As a robotic thumb swings, this link folds its middle joint. It joins a fixed pin behind the palm to a moving pin in front. 300 a year.

Datum: the fixed pin; first number toward the hand's outside, second forward.
- Moving pin: (9.7, 39.8) open, (−12.0, 39.2) shut.
- Pins: steel shoulders, 2.96 in diameter and 1.5 long, under 4 mm heads.
- The palm plate crosses the link's path from 5.5 to 10 forward. Its edge is 2.9 outside the fixed pin.
- The front cover also lies in the link's layer, from 25 to 29.5 forward. Its edge is 21 inside the fixed pin.
- The middle joint's screw head, 6.2 across, lies in the link's layer, 9.7 from the moving pin: at (16.2, 32.7) open and (−8.7, 48.3) shut.
- Load: 37 N, push or pull.

A straight link between these pins would run through the palm plate, so the strut first bows outward round the plate's edge. At full closing about 0.6 mm is left there. If it stayed on that side it would meet the middle joint's screw head with the thumb open, so it crosses over and reaches the moving pin from the other side. There it passes the front cover's edge, with about 0.5 mm left at full closing.

The bow puts the centre line 9.2 mm off the line of force. At 37 N that is 340 N mm on a section 5.2 wide and 1.2 thick, or 63 MPa in a straight bar. The bend there has a radius of only 8 mm, which raises it to about 80 at the inner edge, and the direct load adds 6. Aluminium 7075 bears about 500, and it is hard, which helps the eyes on steel shoulders. At 1.2 mm the strut has 0.3 of play under the heads.

It is laser-cut from sheet. The eyes, 41 mm apart, are reamed to 3 and chamfered on one side.

The model, in FreeCAD:

```python
"""Thumb strut. Origin at the fixed pin; x runs to the moving pin, and -y lies toward the hand's outside. The pins enter from below."""

import math

import FreeCAD as App
import Part
from FreeCAD import Vector

LINK_T = 1.2  # aluminium
EYE_HOLE, EYE_CHAMFER = 3, 0.2
LENGTH, WIDTH = 41, 5.2
BENDS = [(0, -9.5, 8), (16.5, -9, 8.5), (23, 8.7, 8), (40.5, 8.2, 8)]  # x, y, radius


def link_sketch(length, width, bends):
    corners = [Vector(0, 0, 0), *[Vector(x, y, 0) for x, y, _ in bends], Vector(length, 0, 0)]
    ways = [(b - a).normalize() for a, b in zip(corners, corners[1:])]

    # centre line: points and directions, with start, middle and end of each bend
    path = [(corners[0], ways[0])]
    for corner, before, after, bend in zip(corners[1:], ways, ways[1:], bends):
        radius = bend[2]
        half = before.getAngle(after) / 2
        tangent = radius * math.tan(half)
        inward = (after - before).normalize()
        path += [
            (corner - before * tangent, before),
            (corner + inward * (radius / math.cos(half) - radius), (before + after).normalize()),
            (corner + after * tangent, after),
        ]
    path.append((corners[-1], ways[-1]))

    # outline: along the right side, round the end, and back along the left
    w = width / 2
    right = [p + Vector(d.y, -d.x, 0) * w for p, d in path]
    left = [p + Vector(-d.y, d.x, 0) * w for p, d in path]
    points = [*right, corners[-1] + ways[-1] * w, *reversed(left), corners[0] - ways[0] * w]

    # a line and an arc by turns
    edges = []
    for i in range(0, len(points), 3):
        a, b, c = points[i:i + 3]
        d = points[(i + 3) % len(points)]
        edges += [Part.LineSegment(a, b).toShape(), Part.Arc(b, c, d).toShape()]
    return Part.Face(Part.Wire(edges))


plate = link_sketch(LENGTH, WIDTH, BENDS).extrude(Vector(0, 0, LINK_T))

for x in (0, LENGTH):
    plate = plate.cut(Part.makeCylinder(EYE_HOLE / 2, LINK_T + 2, Vector(x, 0, -1)))
    # chamfer on the side where the pin enters
    plate = plate.cut(Part.makeCone(EYE_HOLE / 2 + EYE_CHAMFER, EYE_HOLE / 2, EYE_CHAMFER, Vector(x, 0, 0)))

result = plate
Part.show(result)
```
